A glass-fibre element takes oil mist out of compressed helium. Gas flows through it from inside to outside, and the fibre needs support against that flow.
- Element: 62 outside, 180 long, upright, with a 3 mm felt gasket at each end that must be pressed to 2 mm and no further.
- Datum: the vessel head's seat above the upper gasket. The seat lies in a recess of 64.7 diameter, 3 deep. A flat cap closes the lower end.
- An M6 rod draws the cap up; allow 20.1 mm² × 200 MPa = 4 kN.
- The vessel's bore is 107.1. A 6 mm drain tube stands at radius 38.
- The clean gas leaves by a 10 mm hole in the head, also at radius 38. Oil leaving the fibre must fall to the floor and not reach that hole.
- 3 g/s of helium at 3.2 kg/m³.
- 300 a year; the vessel is never reopened.

One perforated tube does three jobs here: it backs the fibre, limits the gaskets' squeeze and keeps wet fibre away from the outlet.

- **Squeeze:** the length is 180 + 2 × 2 = 184 mm. Head and cap meet its ends when both gaskets are at 2 mm, and further tightening loads the steel.
- **Support:** the 62.2 mm bore leaves 0.1 mm round the element.
- **Holes:** 12 columns of eight 10 mm holes. The top 44.5 mm stay blind, so gas emerges well below the outlet. It then rises at 0.003 / (3.2 × 0.00577) = 0.16 m/s, slowly enough for drops to fall.
- **Strength:** a row of holes leaves 198 − 120 = 78 mm² of the 1 mm wall, so 4 kN gives 51 MPa.

I cut the holes by laser in flat 304 sheet, then roll it and butt weld the seam between two columns, where no hole interrupts it. Stainless needs no coating that could flake into the gas.

CAD program (build123d, mm):

```python
"""Element sleeve. Backs the fibre against the outward flow, and ends the gaskets' squeeze. Its seam lies between two columns, toward +y. z = 0 is the lower end, on the cap; the head's seat lies at z = 184."""

import math
from build123d import *

ELEMENT_OD = 62
ELEMENT_ID = 40
ELEMENT_H = 180
GASKET_FITTED = 2
SLEEVE_ID, SLEEVE_T, SLEEVE_H = ELEMENT_OD + 0.2, 1, ELEMENT_H + 2 * GASKET_FITTED
SLEEVE_HOLE, SLEEVE_COLUMNS, SLEEVE_ROWS, SLEEVE_PITCH, SLEEVE_FIELD_Z = 10, 12, 8, 17, 75  # its blind top screens the outlet from the wet fibre
UP = (Align.CENTER, Align.CENTER, Align.MIN)


def polar(r, angle, about=(0, 0)):
    return about[0] + r * math.cos(math.radians(angle)), about[1] + r * math.sin(math.radians(angle))


def facing(point, normal):
    """The plane through a point whose z is the normal; on an upright face its y points up."""
    normal = Vector(normal)
    return Plane(point, x_dir=Vector(0, 0, 1).cross(normal) if abs(normal.Z) < 0.5 else (1, 0, 0), z_dir=normal)


def sleeve(outside, inside, long):
    with BuildPart() as part:
        Cylinder(outside / 2, long, align=UP)
        if inside:
            Hole(inside / 2)
    return part.part


def radial(angle, z):
    """The plane that looks outward from the z axis at that angle and height."""
    return facing((0, 0, z), (*polar(1, angle), 0))


SLEEVE_OD = SLEEVE_ID + 2 * SLEEVE_T

with BuildPart() as cage:
    add(sleeve(SLEEVE_OD, SLEEVE_ID, SLEEVE_H))
    with BuildSketch(*[radial((k + 0.5) * 360 / SLEEVE_COLUMNS, SLEEVE_FIELD_Z).offset(ELEMENT_ID / 2) for k in range(SLEEVE_COLUMNS)]):
        with GridLocations(0, SLEEVE_PITCH, 1, SLEEVE_ROWS):
            Circle(SLEEVE_HOLE / 2)
    extrude(amount=SLEEVE_OD / 2, mode=Mode.SUBTRACT)

result = cage.part
```
